Twelve stator coils in a servo motor have to be joined into three phases, and their leads brought past the brake without touching it.

The part rests on the walls of an end insulator, which measure 40.7 mm inside and 68.3 mm outside at their ends. The inner wall has twelve slits, 2.8 mm wide at the top, at 30 degree steps. Coil ends of 0.7 mm wire come up at every tooth. Links join each coil to the third one on, and the three phases meet in one splice of 1.5 x 3 x 6 mm.

Three leads of 1.8 mm and two of 0.9 mm must reach a five-way socket 30 mm further back. On the way they pass the brake's spinning armature, which is 54 mm across, and the housing's bore is 73.2 mm. A 40 mm bearing passes through the centre during assembly.

600 V AC, 130 °C, resin impregnation. 20,000 a year.

Bare harness work would leave phase wires crossing and leads free to reach the armature. A moulding in PPS-GF40 gives each wire its place and stands the heat and the resin.

The base is a 1.2 mm plate with three concentric grooves, at radii of 23.4, 25.5 and 27.6 mm. Each phase has its own, 1.2 mm wide, with 0.9 mm of plastic between phases. Slots through the floor let the coil ends rise straight into the right groove. Only the three ends that take the phase leads stay out of the grooves and rise into the duct's open root. At one place the walls are left out, to form a bay for the splice.

The leads run in a closed duct 30 mm long with 1 mm walls. Its inner face lies 28.3 mm from the axis at the root and 28.9 mm at the tip, so it clears the armature by at least 1.3 mm.

Three pegs, 2.6 mm wide, drop into the insulator's slits. They centre the ring and set the duct's angle. The 40.8 mm opening lets the bearing pass.

The model, in build123d:

```python
"""Connection ring. Holds each phase's links in a groove of their own, and leads the phase and sensor leads past the brake in a closed duct."""

import math
from build123d import *

DRAFT = 1
SLOTS = 12
GUARD_OD = 68.6
RING_ID, RING_T, RING_H = 40.8, 1.2, 3.8
LINK_RADII, LINK_W, LINK_WALL = (23.4, 25.5, 27.6), 1.2, 0.9  # the links of V, U and W lie in three grooves
TAIL_SPAN = 24  # the slot through which a coil's two ends come up
STAR_BAY = (6, 18, 37)
PEG_W, PEG_T, PEG_H = 2.6, 1, 2.5
DUCT_ANGLE, DUCT_L, DUCT_WALL = 60, 30, 1
DUCT_ROOT, DUCT_TIP = (28.3, 35.7, 13.2), (28.9, 33.9, 8.9)  # inner side, outer side, half width


def polar(radius, degrees):
    return radius * math.cos(math.radians(degrees)), radius * math.sin(math.radians(degrees))


def half_section(*corners):
    """The section that a round piece is revolved from: corners are (radius, z), or (radius, z, fillet)."""
    with BuildSketch(Plane.XZ) as section:
        with BuildLine():
            Polyline(*[c[:2] for c in corners], close=True)
        make_face()
        for corner in corners:
            if len(corner) > 2:
                fillet(section.vertices().sort_by_distance(corner[:2])[0], corner[2])
    return section.sketch


def sector(inner, outer, start, end):
    with BuildSketch() as section:
        with BuildLine():
            CenterArc((0, 0), outer, start, end - start)
            CenterArc((0, 0), inner, start, end - start)
            Line(polar(inner, start), polar(outer, start))
            Line(polar(inner, end), polar(outer, end))
        make_face()
    return section.sketch


def ring_section(inner_d, outer_d, z0, z1):
    return half_section((inner_d / 2, z0), (outer_d / 2, z0), (outer_d / 2, z1), (inner_d / 2, z1))


def ring_face(radius, width):
    with BuildSketch() as ring:
        Circle(radius + width / 2)
        Circle(radius - width / 2, mode=Mode.SUBTRACT)
    return ring.sketch


def facing_rear(z):
    return Plane((0, 0, z), x_dir=(1, 0, 0), z_dir=(0, 0, -1))


HALF_PITCH = 180 / SLOTS


def duct_section(z, inner, outer, half, inset, bowed):
    """Across the lead duct; its root is bowed about the motor's axis."""
    inner, outer, half = inner + inset, outer - inset, half - inset
    near, far = (math.sqrt(r**2 - bowed * half**2) for r in (inner, outer))
    with BuildSketch(Plane.XY.offset(z)) as section:
        with BuildLine():
            for r, u in ((inner, near), (outer, far)):
                ThreePointArc((u, -half), (r, 0), (u, half)) if bowed else Line((u, -half), (u, half))
            for t in (-half, half):
                Line((near, t), (far, t))
        make_face()
        fillet(section.vertices(), DUCT_WALL + 0.5 - inset)
    return section.sketch


def duct_body(inset=0):
    with BuildPart() as duct:
        loft([duct_section(0, *DUCT_ROOT, inset, True), duct_section(DUCT_L, *DUCT_TIP, inset, False)], ruled=True)
    return duct.part


def link_radius(tooth):
    return LINK_RADII[(tooth - 1) % 3]


first, middle, last = LINK_RADII
opens, joins, ends = (DUCT_ANGLE - angle for angle in STAR_BAY)
with BuildPart() as ring:
    revolve(ring_section(RING_ID, GUARD_OD, 0, RING_T), Axis.Z)
    revolve(ring_section(2 * (first - LINK_WALL) - LINK_W, 2 * (last + LINK_WALL) + LINK_W, RING_T, RING_H), Axis.Z)
    with BuildSketch(Plane.XY.offset(RING_T)):
        for radius in LINK_RADII:
            add(ring_face(radius, LINK_W))
        add(sector(first, last, joins, opens))
        add(sector(middle, last, ends, joins))
    extrude(amount=RING_H, mode=Mode.SUBTRACT)
    with BuildSketch():
        for tooth in range(1, SLOTS + 1):
            radius, angle = link_radius(tooth), DUCT_ANGLE - tooth * 360 / SLOTS
            add(sector(radius - LINK_W / 2, radius + LINK_W / 2, angle - TAIL_SPAN / 2, angle + TAIL_SPAN / 2))
    extrude(amount=RING_T, mode=Mode.SUBTRACT)
    add(duct_body())
    add(duct_body(DUCT_WALL), mode=Mode.SUBTRACT)
    with BuildSketch(facing_rear(0)):  # pegs that centre and clock it in the slits of the insulator's inner wall
        with PolarLocations(RING_ID / 2 + PEG_T / 2, 3, HALF_PITCH):
            Rectangle(PEG_T, PEG_W)
    extrude(amount=PEG_H, taper=DRAFT)

result = ring.part
```
